Handle covering for welding pliers, pushed onto a curved steel tang. Datum: pivot axis x = y = 0, nose toward +y, x outward, z = 0 at mid thickness.

1. The tang's inner side passes through (10.2, −49), (15.6, −84) and (11.6, −118). Its outer side passes through (19.5, −50), (23.4, −84) and (18.3, −119.5). Toward the head they run straight on to (3, −41.5) and (15.6, −3.5).
2. It is 8.5 mm thick at y = −46 and 7.5 mm at its end. Ahead of y = −41 the steel is 12 mm thick.
3. Barbs 0.6 mm high stand on both flat faces.
4. A soft pad, 1.2 mm thick, is to lie flush in the outer side from about y = −55 to −103.
5. A hot nozzle, 25 mm across, may sit at (−5, −28.3). Keep 5 mm clear.
6. The hand squeezes with 500 N and must not slide forward.
7. Nothing may pass x = 27.5, as the closed pliers are 55 mm wide.
8. 200,000 a year.

The sleeve has to stretch over barbs and still carry a hard squeeze, so it is injection moulded in a hard grade of TPE.

Its bore is plain and 0.3 mm smaller than the tang on each side. The barbs press into it and resist pulling off. The bore narrows toward the tail along the bow, which lets a curved mandrel swing out after moulding.

The body is 13.6 by 13.5 mm with 5.5 mm corners. That leaves about 3 mm of wall over the tang's flat faces, and 2.3 mm under the pad at the crown. The pad's recess is 1.2 mm deep and ends at a step.

Toward the head the section grows to a collar about 16 mm thick, to cover the thicker steel. A block-shaped guard there stops the hand. The mouth is cut on a slant, about 7 mm from the hot nozzle.

The part in FreeCAD (millimetres):

```python
"""Grip sleeve."""

import math
import FreeCAD as App
import Part
from FreeCAD import Vector

THICK, FACE_STOCK = 12, 0.4  # the faces are coined, and only ground
HALF, THROUGH = THICK / 2, 30
DRAFT, CORNER_R, EDGE_R = 5, 2.5, 2
SHANK = [(15.6, -3.5), (3, -3), (3, -41.5)]  # as forged, cut short above the sleeve
TANG_INNER = [(10.2, -49), (15.6, -84), (11.6, -118)]
TANG_OUTER = [(18.3, -119.5), (23.4, -84), (19.5, -50)]  # both sides taper along the grip's bow
RAMP_FROM, RAMP_TO, RAMP_R = -41, -46, 4  # the shank thins to the tang
TANG_THICK, TAIL_THICK, TANG_END = 8.5, 7.5, TANG_OUTER[0][1] - 1
BOW_R, BOW_CROWN = 135, (19.8, -83.5)
GRIP_THICK, COLLAR_THICK = 13.5, 16
GRIP = (13.6, GRIP_THICK, 5.5)  # width, thickness, corner radius
SECTIONS = [*[(angle, 0, GRIP) for angle in range(-14, 11, 4)],  # angle, shift outward, section
            (14, -0.5, (14.2, 14.2, 5.2)), (17, -0.6, (15.8, 15.2, 4.5)),
            (20, 0, (18.2, 15.9, 3.5)), (23, 1, (20.8, COLLAR_THICK, 3))]
MOUTH = [(4.6, -49), (16.5, -30.5)]
GUARD_AT, GUARD_SIZE, GUARD_LEAN, GUARD_R = (18.8, -41.2, 0), (11, 11.5, 15), 6, 1.5
STRETCH = 0.3  # the sleeve's bore is this much under the tang on each side
PAD_EDGE, PAD_ENDS = [(18.3, -61.8), (20.7, -82), (19.8, -100.3)], [(28, -105), (28, -50)]
PAD_DEPTH = 1.2

ORIGIN, X, Y, Z = Vector(0, 0, 0), Vector(1, 0, 0), Vector(0, 1, 0), Vector(0, 0, 1)
BOW_CENTRE = Vector(BOW_CROWN[0] - BOW_R, BOW_CROWN[1], 0)


def station(shape, angle, shift=0):
    """The shape set square to the bow: its x points outward and its y up."""
    upright = shape.rotated(ORIGIN, X, 90)
    at_crown = upright.translated(Vector(BOW_CROWN[0] + shift, BOW_CROWN[1], 0))
    return at_crown.rotated(BOW_CENTRE, Z, angle)


def round_corners(face, radius):
    """A face in the XY plane with all its corners rounded."""
    block = face.extrude(Z)
    upright = [edge for edge in block.Edges if edge.BoundBox.ZLength > 0.5]
    block = block.makeFillet(radius, upright)
    top = max(block.Faces, key=lambda f: f.CenterOfMass.z)
    return top.translated(-Z)


def rounded(width, thick, radius):
    return round_corners(Part.makePlane(width, thick, Vector(-width / 2, -thick / 2, 0)), radius)


def arc(points):
    return Part.Arc(*[Vector(*point) for point in points]).toShape()


def polygon(points):
    return Part.makePolygon([Vector(*point) for point in points])


def grip_body():
    """The outside of sleeve and pad together."""
    sections = [
        station(rounded(*section).OuterWire, angle, shift)
        for angle, shift, section in SECTIONS
    ]
    body = Part.makeLoft(sections, True, False, False, 8)

    # domed end
    width, thick, radius = GRIP
    outer_side = Part.makePlane(width, 2 * thick, Vector(0, -thick, 0))
    half = rounded(width, thick, radius).common(outer_side).Faces[0]
    dome = station(half.revolve(ORIGIN, -Y, 180), SECTIONS[0][0])

    guard = Part.makeBox(*GUARD_SIZE, Vector(*GUARD_SIZE) * -0.5)
    guard = guard.makeFillet(GUARD_R, guard.Edges)
    guard = guard.rotated(ORIGIN, Z, GUARD_LEAN).translated(Vector(*GUARD_AT))

    # slanted mouth
    outline = polygon([*MOUTH, (THROUGH, MOUTH[1][1]), (THROUGH, 0), (0, 0), (0, MOUTH[0][1]),
                       MOUTH[0]])
    mouth = Part.Face(outline).translated(Z * -COLLAR_THICK).extrude(Z * (2 * COLLAR_THICK))
    return body.fuse(dome).fuse(guard).cut(mouth)


def pad_zone():
    """The part of the grip's skin that is soft."""
    ends = polygon([PAD_EDGE[2], *PAD_ENDS, PAD_EDGE[0]])
    outline = Part.Wire([arc(PAD_EDGE), *ends.Edges])
    zone = Part.Face(outline).translated(Z * -GRIP_THICK).extrude(Z * (2 * GRIP_THICK))

    width, thick, radius = GRIP
    core = rounded(width - 2 * PAD_DEPTH, thick - 2 * PAD_DEPTH, radius - PAD_DEPTH)
    core = core.revolve(Vector(-BOW_R, 0, 0), Y, SECTIONS[-1][0] - SECTIONS[0][0])
    return zone.cut(station(core, SECTIONS[0][0]))


def sleeve_bore():
    """The ground shank and the tang without its barbs, smaller for a stretch fit."""
    high = HALF + FACE_STOCK
    shank = polygon([TANG_OUTER[-1], *SHANK, TANG_INNER[0]])
    tail = polygon([TANG_INNER[-1], TANG_OUTER[0]])
    outline = Part.Wire([*shank.Edges, arc(TANG_INNER), *tail.Edges, arc(TANG_OUTER)])
    plan = round_corners(Part.Face(outline), CORNER_R)

    # the walls lean in by the draft
    rise = high + 0.5
    lean = rise * math.tan(math.radians(DRAFT))
    foot = plan.makeOffset2D(-STRETCH).Wires[0]
    head = plan.makeOffset2D(-STRETCH - lean).Wires[0].translated(Z * rise)
    body = Part.makeLoft([foot, head], True, True)

    profile = [(THROUGH, 0), (THROUGH, high), (RAMP_FROM, high), (RAMP_TO, TANG_THICK / 2),
               (TANG_END, TAIL_THICK / 2), (TANG_END, 0), (THROUGH, 0)]
    side = Part.Face(polygon([(0, y, z - STRETCH) for y, z in profile])).extrude(X * THROUGH)
    ramp = [
        edge
        for edge in side.Edges
        if edge.BoundBox.XLength > 1
        and edge.BoundBox.ZMin > 1
        and RAMP_TO - 1 < edge.BoundBox.Center.y < RAMP_FROM + 1
    ]
    side = side.makeFillet(RAMP_R, ramp)

    # round the rim between the top faces and the walls
    body = body.common(side)
    rim = [
        edge
        for edge in body.Edges
        if edge.BoundBox.ZMin > 1 and edge.BoundBox.YLength > 0.01
    ]
    body = body.makeFillet(EDGE_R - STRETCH, rim)
    body = body.fuse(body.mirror(ORIGIN, Z))

    ground_size = Vector(4 * THROUGH, 10 * THROUGH, THICK - 2 * STRETCH)
    ground = Part.makeBox(*ground_size, ground_size * -0.5)
    return body.common(ground)


result = grip_body().cut(pad_zone()).cut(sleeve_bore()).removeSplitter()
Part.show(result)
```
